Under a machine's lifting column is a hard ring that rests on a lever's roller. If the column sticks on the way down, the same roller has to pull it. Design the piece that makes this possible.

Measured from the ring's running face and the column's axis, in mm:
- The ring is 76 across, with a bore of 28 that is 12 deep.
- The column's M16 thread starts 12 above the face and is 30 deep. Its screw also holds the ring, and is reached from below.
- The roller is 25.4 across and touches the face from below. Its near end is 22.5 from the axis. As the lever swings, the roller also shifts square to its own length, by up to 16 to either side of the column's axis. It must turn freely in normal running, while the column turns 90° above it.
- The lever's boss stands 40 from the axis.
- The housing's floor is 47 below the face when the column is down.

Design for a pull of 1.5 kN, which is rare. Everything runs in oil. Quantity: 40 a year.

The piece is a spool that forms a groove with the ring above it. The groove is 25.55 mm high, so the roller has 0.15 mm of play and never rubs on both sides. The neck is 40 mm across, which leaves 2.5 mm to the roller's end.

The lower lip is 14 mm thick and 76 mm across, clear of the lever's boss by 2 mm. The pull of 1.5 kN acts up to 12.5 mm outside the neck. Over some 30 mm of lip that bends it with about 19 MPa. It is used rarely, so toughened 42CrMo4 needs no further hardening, and the piece is turned from bar.

A pilot 27.75 mm across and 8 mm long centres it in the ring. The M16 head sinks 17 mm into the underside. This keeps the whole piece within 39.6 mm below the face, and a 60 mm screw still reaches 25 mm into the column.

The part in CadQuery (millimetres):

```python
"""Collar keeper."""

import cadquery as cq

CLEAR = {5: 5.5, 6: 6.6, 8: 9, 10: 11, 12: 13.5, 16: 17.5}
COUNTERBORE = {8: (14, 8.5), 10: (18, 11), 16: (26, 17)}
LIFT_ROLLER = (25.4, 16, 16, 21)
COLLAR_D = 76
COLLAR_NECK = 40
COLLAR_LIP = 14
KEEPER_PILOT = (28, 8)

COLLAR_GROOVE = LIFT_ROLLER[0] + 0.15
COLLAR_LOW = -COLLAR_GROOVE - COLLAR_LIP

lip = (
    cq.Workplane("XY", origin=(0, 0, COLLAR_LOW))
    .circle(COLLAR_D / 2)
    .extrude(COLLAR_LIP)
    .faces("<Z").edges().chamfer(1)
    .faces(">Z").edges().chamfer(0.5)
)

result = (
    lip.faces(">Z").workplane()
    .circle(COLLAR_NECK / 2)
    .extrude(COLLAR_GROOVE)
    .faces(">Z").workplane()
    .circle((KEEPER_PILOT[0] - 0.25) / 2)
    .extrude(KEEPER_PILOT[1])
    .faces(">Z").edges().chamfer(1)
    .faces("<Z").workplane()
    .cboreHole(CLEAR[16], *COUNTERBORE[16])
)
```
